A touchscreen sits under a robot's plastic top cap, tilted 10° with its rear edge higher. Something must hold it up against the cap's window.

Datum: the middle of the screen's back; x across, y level toward the rear, z up.
- Screen: 174 × 120 mm, 380 g, with four M3 threads in its back on a 120 × 40 pattern.
- On its back, in its own plane, are a 140 × 22 block, 6 deep, centred 45 mm toward the rear, and a row of sockets 45 mm toward the front. Keep both free.
- The cap has four upright bosses, 6.2 mm across with 2.4 mm pilot holes. Their level feet are at x = ±94: y = 50, z = 5.6 and y = −50, z = −5.6.
- A guest may press any corner with 30 N.
- Screwed from below. 2,000 a year.

The screen is tilted and the bosses are upright, so the bracket has to change angle between them. I cut it from 2 mm steel and bend four fingers by 10°, one pair up and one pair down. They then lie level under the bosses, and their screws go straight up.

The plate is 56 mm deep, which covers the 120 × 40 screw pattern and stops short of the block and the sockets. The fingers stand on two 12 mm bars at x = ±94, just outside the screen's edge, so the bosses pass beside it. A 90 × 28 mm opening lightens the middle.

If one finger took the whole 30 N, 22 mm from where its bar leaves the plate, the stress would be 660 N mm / 8 mm³ = 83 MPa, well under the steel's 235. Laser and brake need no tool of their own for this piece, and the finish is zinc.

CAD program (build123d, mm):

```python
"""Screen bracket, drawn in the screen's own plane: in the robot it is tilted 10 degrees about x, rear edge (+y) higher.
The origin is the middle of the plate's underside; the screen's back lies on the plate, at z = 2."""

import math
from collections import namedtuple
from build123d import *

SCREEN_TILT = 10
THIN = 2
CORE, TAP_RUN_OUT = {5: 4.2, 6: 5}, 3
SCREEN_PITCH = (120, 40)
CRADLE_X, CRADLE_Y, CRADLE_REACH = 94, 32, 18


def tan(angle):
    return math.tan(math.radians(angle))


def both(points):
    """Points and their twins on the other side of x = 0."""
    return [(s * x, *rest) for x, *rest in points for s in (1, -1)]


def grid(w, h, x=0, y=0):
    return [(x + i * w / 2, y + j * h / 2) for j in (-1, 1) for i in (1, -1)]


def facing(point, way):
    """A place whose z axis points along way."""
    return Plane(origin=point, z_dir=way).location


def turned(*outline):
    """A solid of revolution about z through (radius, height) corners."""
    with BuildPart() as p:
        with BuildSketch(Plane.XZ):
            with BuildLine():
                Polyline(*outline, close=True)
            make_face()
        revolve()
    return p.part


Fold = namedtuple("Fold", "at toward angle width then radius", defaults=[(), 1])  # starts at a point of the flat, runs toward an angle from +x; then: folds in its flange; radius: inside, in thicknesses
Blank = namedtuple("Blank", "outline t folds", defaults=[()])


def k_factor(fold):
    return 0.43 if fold.radius > 1 else 0.38


def allowance(fold, t):
    return math.radians(abs(fold.angle)) * t * (fold.radius + k_factor(fold))


def hinge_z(fold, t):
    return t * (1 + fold.radius if fold.angle > 0 else -fold.radius)


def flange_place(fold, t):
    """Where the underside of a flange begins once it is folded; x runs on along the flange."""
    hinge = hinge_z(fold, t)
    return Pos(*fold.at) * Rot(0, 0, fold.toward) * Pos(0, 0, hinge) * Rot(0, -fold.angle, 0) * Pos(0, 0, -hinge)


def folded(blank, holes=()):
    outline, t, folds = blank
    starts = [Pos(*f.at) * Rot(0, 0, f.toward) for f in folds]
    with BuildPart() as p:
        with BuildSketch():
            add(outline)
            for f, start in zip(folds, starts):
                with Locations(start):
                    Rectangle(400, f.width, align=(Align.MIN, Align.CENTER), mode=Mode.SUBTRACT)
        extrude(amount=t)
        for f, start in zip(folds, starts):
            hinge = Axis((0, 0, hinge_z(f, t)), (0, -math.copysign(1, f.angle), 0)).located(start)
            with BuildSketch(Plane(start * Plane.YZ.location)):
                Rectangle(f.width, t, align=(Align.CENTER, Align.MIN))
            revolve(axis=hinge, revolution_arc=abs(f.angle))
            beyond = start * Pos(allowance(f, t), 0)
            with BuildSketch(mode=Mode.PRIVATE) as flange:
                add(outline)
                with Locations(beyond):
                    Rectangle(400, f.width + 1, align=(Align.MIN, Align.CENTER), mode=Mode.INTERSECT)
            add(flange_place(f, t) * beyond.inverse() * folded(Blank(flange.sketch, t, f.then)))
        if holes:
            add(cutters(holes), mode=Mode.SUBTRACT)
    return p.part


def cutters(holes):
    def one(h):
        mouth = [(h.sink / 2 + 0.5, -0.5), (h.d / 2, (h.sink - h.d) / 2)] if h.sink else [(h.d / 2, -0.5)]
        r, depth = (CORE[h.d] / 2, h.depth + TAP_RUN_OUT) if h.kind == "blind tap" else (h.d / 2, h.depth)
        floor = [(r, h.depth), (r, depth)] * (h.kind == "blind tap") + [(0, depth + r * tan(31) * h.kind.startswith("blind"))]
        return facing(h.at, h.along) * turned((0, -0.5), *mouth, (h.d / 2, h.depth), *floor)

    return [one(h) for h in holes]


CRADLE_FOLDS = [Fold((x, y), math.copysign(90, y), -math.copysign(SCREEN_TILT, y), 12) for x, y in grid(2 * CRADLE_X, 2 * CRADLE_Y)]


def screen_bracket_blank():
    """Carries the tilted screen; its four fingers lie level, so that their screws go straight up."""
    reach = CRADLE_Y + allowance(CRADLE_FOLDS[0], THIN) + CRADLE_REACH
    with BuildSketch() as s:
        Rectangle(2 * CRADLE_X, 2 * CRADLE_Y - 8)
        with Locations(*both([(CRADLE_X, 0)])):
            RectangleRounded(CRADLE_FOLDS[0].width, 2 * reach + 12, 3)
        with Locations(*grid(2 * CRADLE_X, 2 * reach), *grid(*SCREEN_PITCH)):
            Circle(1.8, mode=Mode.SUBTRACT)
        RectangleRounded(90, 28, 5, mode=Mode.SUBTRACT)
    return Blank(s.sketch, THIN, CRADLE_FOLDS)


blank = screen_bracket_blank()
holes = ()

outline, t, folds = blank
starts = [Pos(*f.at) * Rot(0, 0, f.toward) for f in folds]
with BuildPart() as p:
    with BuildSketch():
        add(outline)
        for f, start in zip(folds, starts):
            with Locations(start):
                Rectangle(400, f.width, align=(Align.MIN, Align.CENTER), mode=Mode.SUBTRACT)
    extrude(amount=t)
    for f, start in zip(folds, starts):
        hinge = Axis((0, 0, hinge_z(f, t)), (0, -math.copysign(1, f.angle), 0)).located(start)
        with BuildSketch(Plane(start * Plane.YZ.location)):
            Rectangle(f.width, t, align=(Align.CENTER, Align.MIN))
        revolve(axis=hinge, revolution_arc=abs(f.angle))
        beyond = start * Pos(allowance(f, t), 0)
        with BuildSketch(mode=Mode.PRIVATE) as flange:
            add(outline)
            with Locations(beyond):
                Rectangle(400, f.width + 1, align=(Align.MIN, Align.CENTER), mode=Mode.INTERSECT)
        add(flange_place(f, t) * beyond.inverse() * folded(Blank(flange.sketch, t, f.then)))
    if holes:
        add(cutters(holes), mode=Mode.SUBTRACT)

result = p.part
```
